A 200 W short-arc mercury lamp lights our mask aligner. It stands upright, anode down, and I need the piece that holds it, feeds it and cools its base.

Take the socket's underside as datum. Below it lies a 0.8 mm ring terminal on a ceramic insulator 20 mm in diameter, whose M5 stud rises 5.2 mm above the datum. The lamp's shoulder, 10 mm across, must sit 17 mm above the datum to put the arc at the right height. Its 8-32 UNC stud points down and is 7 mm long. Lamps are changed by hand, cold.

The socket carries 3.5 A, and 15 kV at the start. Allow 1 mm of air per kV to earthed metal; the nearest is the edge of a metal shelf, at worst 24.5 mm from the axis and 4 mm below the datum. The lamp base must stay under 200 °C in the fan's air stream. Order quantity is 40 a year.

Height and threads follow from the lamp and the insulator; what remains is to carry current and shed heat. Brass C360 does both, stands 200 °C and turns easily, so the socket is one turned piece.

It is 17 mm high. From below it is tapped M5, 8 mm deep, for the 5.2 mm of stud. From above it is tapped 8-32 UNC, 9 mm deep, for the lamp's 7 mm. Neither stud reaches the bottom of its thread, so the lamp's shoulder and the ring terminal are both clamped flat, and current and heat pass through full faces.

Three fins, 22 mm across and 2 mm thick, stand on a 14 mm core with 3 mm gaps for the air. They bring the surface to about 2,340 mm², against 840 mm² with the plain core. The temperature of the lamp base is still to be measured.

The fins stay at worst 24.5 − 11 = 13.5 mm from the shelf's edge sideways and 5 + 4 = 9 mm above it. That is 16 mm in a straight line, enough for 15 kV. The foot is 10 mm in diameter and 5 mm high.

CAD program (CadQuery, mm):

```python
"""Lamp socket. Finned anode socket, tapped 8-32 UNC for the lamp's stud."""

import cadquery as cq

result = (
    cq.Workplane("XY")
    .circle(10 / 2).extrude(5)
    .faces(">Z").workplane().circle(22 / 2).extrude(2)
    .faces(">Z").workplane().circle(14 / 2).extrude(3)
    .faces(">Z").workplane().circle(22 / 2).extrude(2)
    .faces(">Z").workplane().circle(14 / 2).extrude(3)
    .faces(">Z").workplane().circle(22 / 2).extrude(2)
    .faces("<Z").workplane().cboreHole(4.17, 5, 8)
)
```
